This part closes the back, top and bottom of an outdoor control box. The other half, a folded front with two sides, is 254 mm wide, 246 mm high and 83 mm deep, and is welded in tight. From the middle of the front's outside, the box is screwed down by two M6 at x = ±85 mm, 20 mm behind the front. Six M16 cable glands leave downward, 32 mm apart from x = -96 to 64, 66 mm behind the front. Inside hang a switchgear rail (M4 at x = -66 and 92, y = -40), a radio (M4 at x = 90, y = 30 and 90) and a circuit board of 130 x 76 mm centred at x = -37, y = 64. Two M5 screws at x = -99 and -52, y = -10 hold a shelf outside, with about 50 N. Yearly need: 150.

Rain comes from above, so I want no seam across the roof. Roof, back and floor are one strip of 2 mm DC01 with two folds, 250 mm high and 85 mm deep outside. The front half fits between roof and floor, and the weld runs round its edges. Two folds are quick to make, and the open shape can be reached from the front and both sides.

All holes are laser-cut flat, before folding. Those for clinch fasteners are then drilled to size. Clinch nuts give full threads in thin sheet, and nobody has to hold a nut behind the wall. The board stands on six clinched standoffs, in two rows of three. An earth stud goes through the back at x = -80, y = -80, and a 10 mm hole lets the radio's aerial out.

The glands are all in the floor, where water runs off them. A 5 mm drain beside them, at x = 101, lets condensation out.

CAD program (build123d, mm):

```python
"""Case back."""

from functools import cache
from build123d import *

X, Y, Z = Vector(1, 0, 0), Vector(0, 1, 0), Vector(0, 0, 1)
SIDES = ENDS = (-1, 1)
DOWN = (Align.CENTER, Align.CENTER, Align.MAX)
CLINCH = {4: (5.4, 7.9, 2), 5: (6.4, 8.7, 2), 6: (8.7, 11, 4)}  # clinch nuts: hole, body, height
CLEAR = {3: 3.4, 4: 4.5, 5: 5.5, 6: 6.6, 8: 9, 10: 11, 12: 13}
DECK_L = 1260
DECK_Z = 465
BASE_W = 510
RAIL_W = 60
RAIL_H = 40
RAIL_TOP = DECK_Z + RAIL_H
RAIL_Y = BASE_W / 2 - RAIL_W / 2
SHELF_SCREWS_X, SHELF_SCREW_Z = ((-462, -415), (-467, -294)), 620  # only the first pair is in this part
CASE_X, CASE_W, CASE_Y = -363, 254, (-245, -160)
CASE_H, CASE_T = 250, 2
CASE_Z = RAIL_TOP + CASE_H / 2
CASE_SCREWS_X = [CASE_X + e * 85 for e in ENDS]
CASE_GLANDS_X, CASE_GLAND_Y = [CASE_X + 32 * i for i in range(-3, 3)], -179
CASE_DRAIN_X = -262
DIN_AT = (-350, 590)
DIN_SCREW = 79
BOARD_AT = (-400, 694)
BOARD_HOLES = [(x, y) for x in (-60, 0, 60) for y in (-33, 33)]
RADIO_AT, RADIO_SCREW = (-273, 690), 30
EARTH_AT = (-443, 550)
STUD_D = 6


def folded_section(line, t, plane):
    """Sheet of thickness t along a mid-line, bent at each corner with an inside radius of t."""
    line = [Vector(*p) for p in line]
    ways = [(b - a).normalized() for a, b in zip(line, line[1:])]
    corners = []
    for p, a, b in zip(line, ways[:1] + ways, ways + ways[-1:]):
        left = Z.cross(a + b) * (t / 2 / (1 + a.dot(b)))
        corners.append((p + left, p - left, a.cross(b).Z))
    with BuildSketch(plane) as sketch:
        Polygon(*[c[1] for c in corners], *[c[0] for c in corners[::-1]], align=None)
        for left, right, turn in corners[1:-1]:
            for p, inside in ((left, turn > 0), (right, turn < 0)):
                fillet(sketch.vertices().sort_by_distance(p)[0], t if inside else 2 * t)
    return sketch.sketch


def holes(d, points, plane=Plane.XY, depth=None):
    """Holes through all, or from the plane down to a depth."""
    with Locations(*[plane.location * Pos(p) for p in points]):
        Cylinder(d / 2, depth or 2 * DECK_L, align=DOWN if depth else Align.CENTER, mode=Mode.SUBTRACT)


CASE_D = CASE_Y[1] - CASE_Y[0]


def on_case(points):
    """From (x, height) to the control box's own sketch plane."""
    return [(x - CASE_X, z - CASE_Z) for x, z in points]


DIN_SCREWS = [(DIN_AT[0] + e * DIN_SCREW, DIN_AT[1]) for e in ENDS]
RADIO_SCREWS = [(RADIO_AT[0], RADIO_AT[1] + e * RADIO_SCREW) for e in ENDS]
BOARD_SCREWS = [(BOARD_AT[0] + x, BOARD_AT[1] + y) for x, y in BOARD_HOLES]
LIP_SCREWS = [(x, SHELF_SCREW_Z) for x in SHELF_SCREWS_X[0]]


@cache
def make_case_back():
    """Back, roof and floor. The origin is the middle of the front's outside; y points up, z out of the front."""
    t = CASE_T
    y, z = (CASE_H - t) / 2, t / 2 - CASE_D
    floor = Plane((0, -CASE_H / 2, 0), X, -Y)
    with BuildPart() as part:
        extrude(folded_section([(-y, 0), (-y, z), (y, z), (y, 0)], t, Plane.YZ), CASE_W / 2, both=True)
        holes(CLINCH[6][0], [(x - CASE_X, CASE_Y[0] + RAIL_Y) for x in CASE_SCREWS_X], floor, t)
        holes(16.2, [(x - CASE_X, CASE_Y[0] - CASE_GLAND_Y) for x in CASE_GLANDS_X], floor, t)
        holes(5, [(CASE_DRAIN_X - CASE_X, CASE_Y[0] - CASE_GLAND_Y)], floor, t)
        holes(CLINCH[4][0], on_case(DIN_SCREWS + RADIO_SCREWS))
        holes(CLEAR[5], on_case(LIP_SCREWS))
        holes(4.2, on_case(BOARD_SCREWS))
        holes(STUD_D, on_case([EARTH_AT]))
        holes(10, on_case([RADIO_AT]))
    return part.part


result = make_case_back()
```
